Where a lock's cam swings in behind the steel frame of an outdoor cabinet, it would scrape off the powder coat, and this piece takes the rubbing instead. Measured from the lock's axis, the frame's upright edge runs 30.8 to one side; its rear corner is rounded to 3, its rear face runs 19.2 across from that edge to the next bend, and its inner side runs 23 forward. The cam is 19 wide, reaches 45 from the axis, swings from straight down to level with the frame and presses on it with 67 N; its height can be set to suit a piece up to 1 mm thick, and 2,000 pieces are needed a year.

The surface will be rubbed bare at every turn of the key and stands in damp air, so it is stainless 304, which needs no coat. At 67 N it only has to cover the frame, so 0.61 sheet is enough.

It is an angle bent to an inner radius of 3, to lie on the frame's corner. The bend gives the cam a smooth lead-in. The rear leg is 18.5 wide and ends 0.7 before the next bend; the 10 mm leg along the inner side locates the piece and adds bonding area. Bonding goes on over the finished coat, which welding would burn.

The cam's outer corner, at most 46 from the axis, crosses the frame's edge no more than 34 below the axis, and the level cam reaches 9.5 above it. A length of 60 with its middle 12 below the axis covers from 42 below to 18 above.

CAD program (OpenSCAD, mm):

```openscad
// Striker. A stainless angle on the frame's rear edge; its bend leads the cam in, and it keeps the cam's whole sweep off the powder.
// x = 0 is the frame's upright edge, 30.8 from the lock's axis, and x runs away from the lock; y is up, with y = 0 12 below the axis;
// z = 0 is the frame's rear face, and z points to the rear.

$fn = 96;

STRIKER_W = 18.5;
STRIKER_L = 60;
STRIKER_LEG = 10;
STRIKER_CORNER = 2;
STRIKER_T = 0.61;
STRIKER_R = 3;

eps = 0.01;

function arc(c, r, from, to, n = $fn / 4) =
    [for (i = [0:n]) let (a = from + (to - from) * i / n) c + r * [cos(a), sin(a)]];

// The section of a sheet t thick, bent once with the inner radius r.
module folded(w, leg, t, r) {
    polygon(concat(
        [[-t, -leg]],
        arc([r, -r], r + t, 180, 90),
        [[w, t], [w, 0]],
        arc([r, -r], r, 90, 180),
        [[0, -leg]]
    ));
}

// What a fillet of radius r takes off a sheet's corner at the origin.
module corner_cut(r, t) {
    translate([0, 0, -eps])
        linear_extrude(t + 2 * eps)
            difference() {
                translate([-r, -r]) square(r + eps);
                translate([-r, -r]) circle(r);
            }
}

module striker() {
    difference() {
        rotate([90, 0, 0])
            linear_extrude(STRIKER_L, center = true)
                folded(STRIKER_W, STRIKER_LEG, STRIKER_T, STRIKER_R);

        for (side = [0, 1]) mirror([0, side, 0]) {
            translate([STRIKER_W, STRIKER_L / 2, 0])
                corner_cut(STRIKER_CORNER, STRIKER_T);
            translate([-STRIKER_T, STRIKER_L / 2, -STRIKER_LEG])
                rotate([0, 90, 0])
                    corner_cut(STRIKER_CORNER, STRIKER_T);
        }
    }
}

striker();
```
